This piece joins a 590 g robot hand, with 2 kg in its fingers, to the arm. Heights count from the arm's flat end face, and the rest from the axis of its hollow spigot, which is 38 mm across and 9 mm long, with four radial M3 threads a quarter turn apart at 4.5 mm. The hand's frame stands on a foot 38 mm wide, its underside at 16.5 mm, reaching from 10 mm behind the axis to 2 mm in front; its M3 threads are 4 mm behind the axis, at 5 and 13 mm to either side, and it brings 3.5 N m of tilt. An M8 × 1 panel socket must face the arm 7.5 mm in front of the axis, and a cover 55 mm across goes round the outside. It works indoors, and 200 are needed a year.

The bore has to fit the spigot closely and carry the tilt, so I turn it from 6061-T6, bore and outside in one chucking. It is 38.03 mm across and 9.5 mm deep, so the arm's face seats before the 9 mm spigot reaches the shoulder.

Above it, a 35 mm recess runs on to 12.7 mm. That hides the 3 mm heads of the four foot screws clear of the spigot and leaves 3.8 mm of floor under the foot. A groove 1 mm deep and 12.05 mm wide locates the foot. The screws are 6 mm from its edges, so each takes 3,500 / 6 / 4 ≈ 146 N, which is little for an M3.

The outside is 50 mm across, which leaves 2.5 mm all round for the cover. The radial screws seat 22.5 mm from the axis, with 3.5 mm of wall under their heads. The M8 × 1 thread goes through the floor beside the groove.

The part in CadQuery (millimetres):

```python
"""Wrist adapter."""

import cadquery as cq

CLEARANCE_D = {2: 2.2, 3: 3.4}
FRAME_BACK = -10
RIB_Y = 2
FOOT_Z = (16.5, 26)
FOOT_SCREWS = (-13, -5, 5, 13)
FOOT_Y = -4
SEAT_PLAY = 0.05
RADIAL_Z = 4.5
ADAPTER_D, ADAPTER_H, WRIST_BORE, WRIST_DEPTH, RECESS_D, RECESS_Z = 50, 17.5, 38.03, 9.5, 35, 12.7
RADIAL_D, RADIAL_SINK_D, RADIAL_SEAT, HOST_SOCKET_Y, HOST_THREAD, ADAPTER_EDGE = 3.5, 6, 22.5, 7.5, (8, 1), 0.5

ADAPTER_BORE = [(WRIST_BORE / 2 + ADAPTER_EDGE, 0), (WRIST_BORE / 2, ADAPTER_EDGE), (WRIST_BORE / 2, WRIST_DEPTH), (RECESS_D / 2, WRIST_DEPTH), (RECESS_D / 2, RECESS_Z)]

r = ADAPTER_D / 2
adapter = (
    cq.Workplane("XZ")
    .polyline(ADAPTER_BORE + [(0, RECESS_Z), (0, ADAPTER_H), (r - ADAPTER_EDGE, ADAPTER_H), (r, ADAPTER_H - ADAPTER_EDGE), (r, ADAPTER_EDGE), (r - ADAPTER_EDGE, 0)])
    .close()
    .revolve(360, (0, 0), (0, 1))
)
adapter = adapter.cut(
    cq.Workplane("XY", origin=(0, (FRAME_BACK + RIB_Y) / 2, FOOT_Z[0]))
    .rect(2 * ADAPTER_D, RIB_Y - FRAME_BACK + SEAT_PLAY)
    .extrude(ADAPTER_H - FOOT_Z[0])
)
adapter = (
    adapter.copyWorkplane(cq.Workplane("XY", origin=(0, 0, ADAPTER_H)))
    .pushPoints([(x, FOOT_Y) for x in FOOT_SCREWS])
    .hole(CLEARANCE_D[3])
    .pushPoints([(0, HOST_SOCKET_Y)])
    .hole(HOST_THREAD[0])  # M8 x 1
)
for plane in ("YZ", "XZ"):
    radial = cq.Workplane(plane, origin=(0, 0, RADIAL_Z))
    adapter = adapter.cut(radial.circle(RADIAL_D / 2).extrude(ADAPTER_D, both=True))
    for side in (-1, 1):
        sink = (
            cq.Workplane(plane, origin=(0, 0, RADIAL_Z))
            .workplane(offset=side * RADIAL_SEAT)
            .circle(RADIAL_SINK_D / 2)
            .extrude(side * r)
        )
        adapter = adapter.cut(sink)

result = adapter
```
